Six equal rods hold an end plate 153 mm from a motor housing and carry a leg's thrust past the motor between them. The housing has M8 threads 18 mm deep; the plate is 12 mm thick with 8.4 mm holes, and a domed M8 nut closes the far side. Together the six see up to 9 kN of push or pull. They stay in view in an indoor machine and must be tightened with the motor already in place. With 36 in each machine, the shop needs 1440 a year.

Equal length matters most, because it keeps the end plate square to the leg. So I let shoulders set the distance: a Ø12 body exactly 153 mm long, with an M8 end 16 mm long for the housing and one of 20 mm for the plate and nut. Beside each shoulder a Ø6.2 relief, 2.5 mm long, lets the thread run out and the shoulder seat flat.

That relief is the weakest section. A sixth of 9 kN is 1.5 kN, and over 30 mm² it makes 50 MPa before tightening, which leaves room for preload. Two flats, 10 mm across and 10 long, sit near the housing end for a spanner. Bright 303 bar turns freely and needs no coating, which counts at 1440 pieces a year.

The part in CadQuery (millimetres):

```python
"""Cage rod."""

import cadquery as cq

CAGE_T = 12
CAGE_ROD_D = 12
CAGE_L = 153
STUD_IN, STUD_OUT = 16, 8  # M8 ends: into a housing, into a dome nut
CAGE_FLATS = 10
FLAT_L = 10
FLAT_AT = 11

STUD_R = 8 / 2
NECK_R = 6.2 / 2
ROD_R = CAGE_ROD_D / 2
BOTTOM = -CAGE_T - STUD_OUT
TOP = CAGE_L + STUD_IN

# The turned line as (radius, z)
CAGE_ROD_LINE = [
    (0, BOTTOM),
    (NECK_R, BOTTOM),
    (STUD_R, BOTTOM + 0.9),
    (STUD_R, -2.5 - 0.9),
    (NECK_R, -2.5),
    (NECK_R, 0),
    (ROD_R - 0.3, 0),
    (ROD_R, 0.3),
    (ROD_R, CAGE_L - 0.3),
    (ROD_R - 0.3, CAGE_L),
    (NECK_R, CAGE_L),
    (NECK_R, CAGE_L + 2.5),
    (STUD_R, CAGE_L + 2.5 + 0.9),
    (STUD_R, TOP - 0.9),
    (NECK_R, TOP),
    (0, TOP),
]

rod = cq.Workplane("XZ").polyline(CAGE_ROD_LINE).close().revolve(360, (0, 0), (0, 1))

spanner_flats = (
    cq.Workplane("XY", origin=(0, 0, CAGE_L - FLAT_AT))
    .rarray(2 * CAGE_FLATS, 1, 2, 1)
    .box(CAGE_FLATS, CAGE_FLATS, FLAT_L)
)

result = rod.cut(spanner_flats)
```
